A touch screen stands in front of a reception robot's chest, and visitors prod it all day. This part joins it to the shoulder beam inside the body.

Datum: middle of the beam's top face, y to the rear, z up.

- Beam: flat from y -35 to 35, with M5 threads at x ±10, y -1 and -29.
- Four posts, 15.9 mm thick, stand on the beam at x ±32, y ±22.
- The screen's rear face is centred at y = -118.4, z = 53.8, and its top leans back 12°. It mounts by VESA 75: four M4 screws on a 75 mm square, put in from the screen's side.
- A cable passes through the middle of that face in a grommet for a 25 mm hole.
- The part passes through a chest opening 108 mm wide, from z = -14 to 108.
- Worst load: an 80 N push to the rear at the screen's centre.
- Needed: 150 a year.

A single bend joins the level beam to the leaning screen, so this is one laser-cut steel plate, 4.76 mm thick, bent once and zinc plated. The bend sets the 12°.

The upright is 93 mm wide. That leaves 9 mm beyond the VESA holes and passes the 108 mm opening with 7.5 mm on each side. The four M4 threads are tapped in the plate, which gives more than six turns and saves loose nuts behind the screen. The lower two begin only 4 mm from the bend, which would pull holes cut beforehand out of shape, so these two are drilled and tapped after bending. The 25 mm hole for the cable grommet sits in the middle.

On the beam, the posts stand where a full-width foot would lie. Two cut-outs leave a tongue 40 mm wide between them, 4 mm clear of each post.

The push bends that tongue with 80 x 56 = 4.5 N m. At the front pair of 5.5 mm bolt holes 29 mm of width remains, and the stress is about 41 MPa, far below the steel's 235 MPa.

CAD program (CadQuery, mm):

```python
"""Screen bracket, drawn where it sits in the robot: z counts from the floor, and the beam's top face lies at z = 1103."""

import math
import cadquery as cq

PLATE = 4.76
CLEAR = {3: 3.4, 4: 4.5, 5: 5.5, 6: 6.6, 8: 9}  # ISO 273 medium
GROMMET_HOLE = 25
BEAM_Z = 1103
SCREEN_AT = (0, -138, 1161)
SCREEN_TILT = 12
SCREEN_T = 20
VESA = 75

SCREEN = cq.Location(SCREEN_AT, (90 - SCREEN_TILT, 0, 0))
screen_back = cq.Plane(SCREEN * cq.Location((0, 0, -SCREEN_T)))

width = VESA + 18
tilt = math.radians(SCREEN_TILT)
middle, top = (screen_back.toWorldCoords((0, y, 0)) for y in (0, width / 2))
knee = middle.y - (middle.z - BEAM_Z) * math.tan(tilt)
inner_knee = knee + PLATE * math.cos(tilt) / (1 - math.sin(tilt))

# The bent strip; the inside radius is its thickness.
bracket = (
    cq.Workplane("YZ")
    .workplane(offset=-width / 2)
    .polyline([
        (top.y, top.z),
        (knee, BEAM_Z),
        (8, BEAM_Z),
        (8, BEAM_Z + PLATE),
        (inner_knee, BEAM_Z + PLATE),
        (top.y + PLATE * math.cos(tilt), top.z - PLATE * math.sin(tilt)),
    ])
    .close()
    .extrude(width)
    .edges("|X")
    .edges(cq.selectors.NearestToPointSelector((0, inner_knee, BEAM_Z + PLATE)))
    .fillet(PLATE)
    .edges("|X")
    .edges(cq.selectors.NearestToPointSelector((0, knee, BEAM_Z)))
    .fillet(2 * PLATE)
)

notches = (
    cq.Workplane("XY", origin=(0, 0, BEAM_Z))
    .pushPoints([(50, 0), (-50, 0)])
    .rect(60, 72)  # clears the neck's posts
    .extrude(PLATE)
    .edges("|Z")
    .fillet(8)
)
screen_holes = (
    cq.Workplane(screen_back)
    .circle(GROMMET_HOLE / 2)
    .rarray(VESA, VESA, 2, 2)
    .circle(4 / 2)
    .extrude(-PLATE)
)
foot_holes = (
    cq.Workplane("XY", origin=(0, -15, BEAM_Z))
    .rarray(20, 28, 2, 2)
    .circle(CLEAR[5] / 2)
    .extrude(PLATE)
)

result = bracket.cut(notches).cut(screen_holes).cut(foot_holes)
```
